A toy robot's upper arm is a limb between shoulder and elbow, split lengthwise. This is one half; the same piece serves both arms, 200,000 a year.

Datum: the inner face of the shoulder wall, on the swivel axis.

- The wall is 1.8 mm thick with a Ø18.3 bore, and a Ø30.8 recess lies outside it.
- Inside, a fixed rib of Ø17.4 bore, centred 4.95 mm from the datum, closes on an O-ring of 14 mm bore and 2 mm cord.
- Two stop faces, 265° apart, stand beside the wall: one reaches from radius 12.3 to 16.5 mm, the other from 13.5 to 16.5 mm. The arm must turn 135° between them.
- The elbow axis lies 49.6 mm out and 12.2 mm to the side.
- Forearm cheeks stand 27.4 mm apart, each with an O-ring of 8 mm bore and 2 mm cord. A pivot of about Ø8.1 passes through. The elbow bends from 55 to 98°.
- Four Ø1 wires pass through the arm.
- A child may force 0.3 N m on it.

Wires and two friction joints ask for a hollow limb, so I mould it as a half shell in ABS with 2 mm walls. Two Ø2.4 pegs locate the other half for cementing.

At the shoulder an Ø18 journal turns in the wall. Behind it a 3.5 mm flange holds the arm in, and a Ø14 neck carries the O-ring, which the rib squeezes from 2 to 1.7 mm. Part of the flange reaches out as a lug of 65° in this half, 130° in all, which leaves the 135° of travel. The neck has a Ø10.4 bore for the wires; 0.3 N m bends the closed neck with at most 1.6 MPa.

The Ø23 tube bends by 40° to reach the offset elbow. It ends in a ball of 15 mm radius, cut flat 12 mm from the split, so each elbow ring is squeezed to 1.7 mm too. The pivot passes a Ø8.5 hole, and the wires leave through a Ø7 outlet.

The part in build123d (millimetres):

```python
"""Upper arm pegged.

The brief's datum is at y = -6. y runs out along the swivel axis, x toward the elbow's side, and the halves part at z = 0.
"""

import math
from build123d import *

WALL = 2
SLIGHT = 0.6  # draft of ribs, bosses and bores
RELIEF = 3  # cone of a shoulder that lies along the pull
PLAY = 0.15  # a side, in moulded bearings
GLUE = 0.03
PEG_D, PEG_LONG = 2.4, 2.8
CEILING = 45  # above every half shell
WELL_BOSS_D = 8
JOURNAL_R, FLANGE_R, SPIGOT_R, JOURNAL_BORE_R = 9, 12, 7, 5.2
FLANGE = 3.5
RING_GROOVE = 2.6
LUG_R = 16.5
SWIVEL_LUG = 65
SOCKET_DEEP = 4
ARM_R, ARM_COLLAR_R, ARM_COLLAR_LONG, ARM_LONG = 11.5, 15, 9, 29
KINK, KINK_R, KINK_LONG, BALL_R, BALL_FLAT = 40, 16, 19, 15, 12
BEND_LEAST = 55
BEND_MOST = 98
ARM_PEGS = ((-8.6, 17), (8.6, 17))
CUT = Mode.SUBTRACT


def sin(angle):
    return math.sin(math.radians(angle))


def cos(angle):
    return math.cos(math.radians(angle))


def tan(angle):
    return math.tan(math.radians(angle))


def post(at, d, z0, z1=CEILING, draft=SLIGHT):
    """A round boss or hole, d across at z0: it widens toward z1 by the draft, or narrows if that is negative."""
    place = Plane((*at, z0), z_dir=(0, 0, z1 - z0))
    if not draft:
        return Solid.make_cylinder(d / 2, abs(z1 - z0), place)
    return Solid.make_cone(d / 2, d / 2 + abs(z1 - z0) * tan(draft), abs(z1 - z0), place)


def spun(profile, whole=False):
    """The upper half of a body turned about y from (radius, y) corners, or all of it. Square shoulders are coned for draft."""
    points = [(0, profile[0][1]), *profile, (0, profile[-1][1])]
    moved = [list(p) for p in points]
    for k, (a, b) in enumerate(zip(points, points[1:])):
        if a[1] == b[1]:
            moved[k + (b[0] > a[0])][1] += (b[0] - a[0]) * tan(RELIEF)
    return turned([Edge.make_line(a, b) for a, b in zip(moved, moved[1:])], whole)


def turned(edges, whole=False):
    """Edges that run from the y axis back to it, turned about it through z > 0, or all round."""
    face = Face(Wire([*edges, Edge.make_line(edges[-1] @ 1, edges[0] @ 0)]))
    return Solid.revolve(face.rotate(Axis.Y, 90), 360, Axis.Y) if whole else Solid.revolve(face, 180, Axis((0, 0, 0), (0, -1, 0)))


def groove(d, start, end):
    """A round seat between two points of the parting plane."""
    way = Vector(end) - Vector(start)
    return Solid.make_cylinder(d / 2, way.length, Plane(start, x_dir=(0, 0, -1), z_dir=way))


def above(point, normal):
    """All that lies beyond a plane, as far as a shell reaches."""
    return Plane(point, z_dir=normal).location * Solid.make_box(300, 300, 100, Plane((-150, -150, 0)))


def pegged(at, side):
    """The peg of one cemented half, or its socket in the other."""
    return post(at, PEG_D, 0, -PEG_LONG, 0) if side > 0 else post(at, PEG_D + 2 * GLUE, 0, PEG_LONG + 0.2, 0)


def radial(angle):
    """All that lies further than an angle from x toward z, about the y axis."""
    return above((0, 0, 0), (-sin(angle), 0, cos(angle)))


def lugged(half, radius, spread):
    """A turned half whose flange is cut back to a radius, but for a lug that reaches so many degrees from x."""
    return half.cut(radial(spread).cut(groove(2 * radius, (0, -100), (0, 100))))


def journal(long, lug=0):
    """Half a friction journal. y = 0 is the inner face of the wall that it turns in; the O-ring lies in the groove behind its flange."""
    back, rim = PLAY + FLANGE, LUG_R if lug else FLANGE_R
    bead = back + RING_GROOVE
    half = spun(((JOURNAL_R, -long), (JOURNAL_R, PLAY), (rim, PLAY), (rim, back), (SPIGOT_R, back), (SPIGOT_R, bead), (SPIGOT_R + 0.8, bead),
                 (SPIGOT_R + 0.8, bead + 1.5)))
    return lugged(half, FLANGE_R, lug) if lug else half


def journal_bore(long):
    return spun(((JOURNAL_R - WALL, -long), (JOURNAL_R - WALL, FLANGE - 2), (JOURNAL_BORE_R, FLANGE), (JOURNAL_BORE_R, FLANGE + 6)), whole=True)


def facing(side, half):
    """A half as built, or mirrored below the parting."""
    return half if side > 0 else half.mirror(Plane.XY)


SWIVEL = Pos(0, -SOCKET_DEEP - WALL) * Rot(0, 0, 180)
ELBOW = Pos(0, ARM_LONG) * Rot(0, 0, -KINK) * Pos(0, KINK_LONG)


def arm_tube(radius, start):
    """Half of the kinked tube, from a place on the swivel's axis to the elbow."""
    with BuildLine() as path:
        FilletPolyline((0, start), (0, ARM_LONG), ELBOW.position, radius=KINK_R)
    section = Face(Wire([Edge.make_three_point_arc((-radius, start, 0), (0, start, radius), (radius, start, 0)),
                         Edge.make_line((radius, start), (-radius, start))]))
    return Solid.sweep(section, path.wire())


def ball(radius, flat):
    dome = turned([Edge.make_three_point_arc((0, -radius), (radius, 0), (0, radius))])
    return ELBOW * Rot(0, 0, KINK - (BEND_LEAST + BEND_MOST) / 2) * dome.cut(above((0, 0, flat), (0, 0, 1)))


side = 1

start, outlet = 0.1 - SOCKET_DEEP, ELBOW * Rot(0, 0, KINK - (BEND_LEAST + BEND_MOST) / 2)
with BuildPart() as room:
    add(arm_tube(ARM_R - WALL, ARM_COLLAR_LONG - 3))
    add(spun(((ARM_COLLAR_R - WALL, start + WALL), (ARM_COLLAR_R - WALL, ARM_COLLAR_LONG - WALL - 0.3), (ARM_R - WALL - 0.5, ARM_COLLAR_LONG - 0.5))))
    add(ball(BALL_R - WALL, BALL_FLAT - WALL))
    add([post(at, 5, 0) for at in ARM_PEGS], mode=CUT)
with BuildPart() as half:
    add(arm_tube(ARM_R, 2))
    add(spun(((ARM_COLLAR_R, start), (ARM_COLLAR_R, ARM_COLLAR_LONG - 1), (ARM_R - 0.5, ARM_COLLAR_LONG + 1))))
    add(ball(BALL_R, BALL_FLAT))
    add(SWIVEL * journal(WALL + 1.8, SWIVEL_LUG).mirror(Plane.YZ))
    add(room.part, mode=CUT)
    add([SWIVEL * journal_bore(3 * WALL), ELBOW * post((0, 0), WELL_BOSS_D + 0.5, 5, BALL_FLAT, 0), outlet * groove(7, (0, 8), (0, 20))], mode=CUT)
    add([pegged(at, side) for at in ARM_PEGS], mode=Mode.ADD if side > 0 else CUT)

result = facing(side, half.part)
```
